We need a holder for the cable harness inside a robot's base, 400 a year. The harness is 47 mm across and runs fore and aft. Above the holder it twists 170 degrees each way, and that twist mustn't reach the connectors behind.

Take the robot's turning axis as datum, x forward. You fix to a machined face that looks down, with two M4 threads at x = -35, y = ±10. A 55 mm cable bore on the axis must stay open. Nine M10 screw heads on a 118 mm circle end 1 mm above the level of your face. The harness centre runs 49 mm below the face, and you should grip it near x = -80. There is 120 mm free below. The harness is laid in and tied from below. Allow for a fitter pulling on it with 120 N. Damp and some oil get in.

The harness must be held 49 mm below the face and 45 mm behind the screws, so an angle does it: a foot on the face and an upright across the harness. It is 3 mm stainless 304, laser-cut and bent once with a 3 mm inside radius; it needs no paint in the damp.

The upright has a 48 mm notch, open downward, so the harness is laid in rather than threaded. Two 3 mm holes on each side take the ties. The upright is 68 mm wide to leave metal beside the notch; the foot narrows to 40.

The foot stays flat and passes 1 mm below the M10 heads. It ends 6 mm past the screws, at x = -29, clear of the 27.5 mm radius of the bore.

A pull of 120 N bends the foot most when it goes forward and down, square to the 65 mm from the screws to the harness: 7.8 N m. Across the foot's two 4.5 mm holes that is 7,800 / (31 × 3² / 6) = 168 MPa, below the roughly 200 MPa at which 304 yields.

The part in build123d (millimetres):

```python
"""Base bracket. A fork in which the harness is tied; its foot lies on z = 0, the machined face.
Here z points down in the robot, and x = 0 is at the screws, 35 behind the turning axis."""

import math
from build123d import *

def corners(a, b, at=(0, 0)):
    return [(at[0] + i * a, at[1] + j * b) for i, j in ((1, -1), (1, 1), (-1, 1), (-1, -1))]


def box(x0, x1, y0, y1, r):
    """The outline of a rectangle with round corners, as four circles (x, y, radius)."""
    return [(x1 - r, y0 + r, r), (x1 - r, y1 - r, r), (x0 + r, y1 - r, r), (x0 + r, y0 + r, r)]


CLEAR = {3: 3.4, 4: 4.5, 5: 5.5, 6: 6.6, 8: 9, 10: 11}


def up(z, x=0, y=0):
    return Plane((x, y, z), (1, 0, 0), (0, 0, 1))


def ahead(x, y=0, z=0):
    return Plane((x, y, z), (0, 1, 0), (1, 0, 0))


def flipped(plane):
    """True where the plane is seen from the back. Places on a plane are always given as (x, y), (x, z) or (y, z)."""
    return plane.z_dir.dot(Vector(1, -1, 1)) < 0


def spots(plane, points):
    return [Plane(plane.from_local_coords((u, -v if flipped(plane) else v, 0)), plane.x_dir, plane.z_dir) for u, v in points]


def seen(plane, outline):
    return [(x, -y, r) for x, y, r in outline[::-1]] if flipped(plane) else outline


def tangents(outline):
    """An outline is a belt laid anticlockwise round circles; a negative radius is a hollow. Gives (centre, radius, normal in, normal out) for each."""
    def normal(a, b):
        angle = math.atan2(b[1] - a[1], b[0] - a[0]) - math.acos((a[2] - b[2]) / math.dist(a[:2], b[:2]))
        return Vector(math.cos(angle), math.sin(angle))
    normals = [normal(a, b) for a, b in zip(outline, outline[1:] + outline[:1])]
    return [(Vector(x, y), r, normals[k - 1], normals[k]) for k, (x, y, r) in enumerate(outline)]


def swing(r, a, b):
    angle = math.degrees(math.atan2(b.Y, b.X) - math.atan2(a.Y, a.X)) % 360
    return angle if r > 0 else angle - 360


def belt(outline):
    """The face inside an outline."""
    if len(outline) == 1:
        return Face(Wire.make_circle(outline[0][2], up(0, *outline[0][:2])))
    arcs, edges = tangents(outline), []
    for (c, r, a, b), (c2, r2, _, _) in zip(arcs, arcs[1:] + arcs[:1]):
        edges.append(Edge.make_three_point_arc(c + a * r, c + a.rotate(Axis.Z, swing(r, a, b) / 2) * r, c + b * r))
        edges.append(Edge.make_line(c + b * r, c2 + b * r2))
    return Face(Wire(edges))


def rod(plane, d, z0, z1):
    return Solid.make_cylinder(d / 2, z1 - z0, plane.offset(z0))


def prism(plane, outline, z0, z1):
    return Solid.extrude(plane.offset(z0) * belt(seen(plane, outline)), plane.z_dir * (z1 - z0))


BRACKET = {  # notch: its radius, and the height of its centre
    "arm": dict(thick=2, foot=(-10, 18), foot_half=14, half=26, notch=(19, 26), holes=[(0, 0), (12, 0)]),
    "base": dict(thick=3, foot=(-44, 6), foot_half=20, half=34, notch=(24, 49), holes=[(0, -10), (0, 10)])}
size = "base"

t, (x0, x1), narrow, half, (notch, middle), holes = BRACKET[size].values()
r, high = t, middle + 7.5
with BuildPart() as bracket:
    with BuildSketch(Plane.XZ):
        with BuildLine():
            FilletPolyline((x1, 0), (x0, 0), (x0, high), radius=r + t)
            FilletPolyline((x1, t), (x0 + t, t), (x0 + t, high), radius=r)
            Line((x1, 0), (x1, t))
            Line((x0, high), (x0 + t, high))
        make_face()
    extrude(amount=half, both=True)
    add(prism(ahead(x0), [(0, middle, notch), (0, high + 20, notch)], -1, t + 1), mode=Mode.SUBTRACT)
    add([rod(p, 3, -1, t + 1) for p in spots(ahead(x0), corners((notch + half) / 2, 5, (0, middle - 2)))], mode=Mode.SUBTRACT)  # for the ties
    add([prism(up(0), box(x0 + t + r + 3, x1 + 5, y0, y1, 1), -1, t + 1) for y0, y1 in ((narrow, half + 5), (-half - 5, -narrow))], mode=Mode.SUBTRACT)
    add([rod(p, CLEAR[4], -1, t + 1) for p in spots(up(0), holes)], mode=Mode.SUBTRACT)

result = bracket.part
```
